Each nylon housing from this mould has a window in one wall, formed by a small core that a slide pulls out sideways. Datum: the slide's front face at the parting; x towards the housing, z up.

- Window 18 x 8 mm, shrinkage included, corner radius 2, centred at z 8.
- The housing's outer wall stands at x 25 at the parting and leans 1 degree away from the slide. It is 2 mm thick, with the mould's main core behind it.
- The slide offers an M6 screw at z 8, which stands out 9 mm, and 4 mm dowels 9 mm either side, which stand out 6 mm.
- The cavity steel closes down over this piece and lifts off upwards. It will be cut to match, within 36 mm wide and 20 mm high.
- Pull 5 mm; melt at 60 MPa, mould at 90 °C.
- 40 a year.

Melt wets the front round the window and the cavity steel lands on the flanks every cycle, so the piece is H13, milled and hardened to 52 HRC.

Its section is 30 mm wide at the parting and 16 mm high, with sides leaning in 5 degrees. The cavity steel then touches only as it shuts, instead of scraping down the flanks.

The front leans 1 degree like the wall, and forms the strip of wall round the window. From it an 18 x 8 mm nose, tapered 3 degrees to draw freely, crosses the 2 mm wall and ends flat on the main core. The load is (456 - 141) mm² x 60 MPa = 19 kN, straight back into the slide.

The sole runs 0.015 mm above the parting face, so it does not rub and lets air out.

The part in build123d (millimetres):

```python
"""Side core."""

from math import cos, radians, sin, tan
from build123d import *

METRIC = {5: (0.8, 4.2, 5.5, 10), 6: (1, 5, 6.6, 11), 8: (1.25, 6.8, 9, 14), 12: (1.75, 10.2, 13.5, 20), 16: (2, 14, 17.5, 26)}
THREAD = {5: 9, 6: 11, 8: 14, 12: 22}  # blind thread depths
INSERT_W = 95
INSERT_X = 12.5
PART_W = 40
WALL = 2
DRAFT = 1
PART_X = 10
WINDOW_W, WINDOW_H, WINDOW_R, WINDOW_DRAFT = 18, 8, 2, 3  # the undercut
SIDE_W, SIDE_H, SIDE_TAPER, SIDE_R, DOWEL_D, DOWEL_L, DOWEL_Y = 30, 16, 5, 2, 4, 12, 9
SOLE_GAP = 0.015  # a side core's sole runs clear of the parting face, and vents it


def pair(x, y):
    return [(x, -y), (x, y)]


FRONT = INSERT_X - INSERT_W / 2
RIGHT = (1, 0, 0)
STAND = (Align.CENTER, Align.CENTER, Align.MIN)


def at(z, points):
    return [(x, y, z) for x, y in points]


def facing(point, way):
    return Plane(point, z_dir=way).location


def holes(mouths, way, *steps):
    """Stepped holes; each step is a diameter and its depth from the mouth."""
    with Locations(*[facing(mouth, way) for mouth in mouths]):
        for d, depth in steps:
            Cylinder(d / 2, depth, align=STAND, mode=Mode.SUBTRACT)


def reamed(d, depth):
    return (d, depth), (d - 0.2, depth + 1)


def drill_depth(m, depths=THREAD):
    return depths[m] + 2 * METRIC[m][0]


def tapped(mouths, way, m, depths=THREAD):
    holes(mouths, way, (m, depths[m]), (METRIC[m][1], drill_depth(m, depths)))


SIDE_SECTION = [(-SIDE_W / 2, 0), (SIDE_W / 2, 0), (SIDE_W / 2 - SIDE_H * tan(radians(SIDE_TAPER)), SIDE_H),
                (SIDE_H * tan(radians(SIDE_TAPER)) - SIDE_W / 2, SIDE_H)]
SIDE_L = PART_X - PART_W / 2 - FRONT


def side_section():
    with BuildSketch() as section:
        Polygon(*SIDE_SECTION, align=None)
        fillet(section.vertices().group_by(Axis.Y)[-1], SIDE_R)
    return section.sketch


def wall(x):
    return Plane((x, 0, 0), z_dir=(cos(radians(DRAFT)), 0, -sin(radians(DRAFT))))

with BuildPart() as core:
    with BuildSketch(Plane.YZ):
        add(side_section())
    extrude(amount=SIDE_L + WALL)
    split(bisect_by=wall(SIDE_L), keep=Keep.BOTTOM)
    with BuildSketch(Plane.YZ.offset(SIDE_L)), Locations((0, SIDE_H / 2)):
        RectangleRounded(WINDOW_W, WINDOW_H, WINDOW_R)
    extrude(amount=2 * WALL, taper=WINDOW_DRAFT)
    split(bisect_by=wall(SIDE_L + WALL), keep=Keep.BOTTOM)
    split(bisect_by=Plane.XY.offset(SOLE_GAP))
    tapped([(0, 0, SIDE_H / 2)], RIGHT, 6)
    holes(at(SIDE_H / 2, pair(0, DOWEL_Y)), RIGHT, *reamed(DOWEL_D, DOWEL_L / 2 + 1))

result = core.part
```
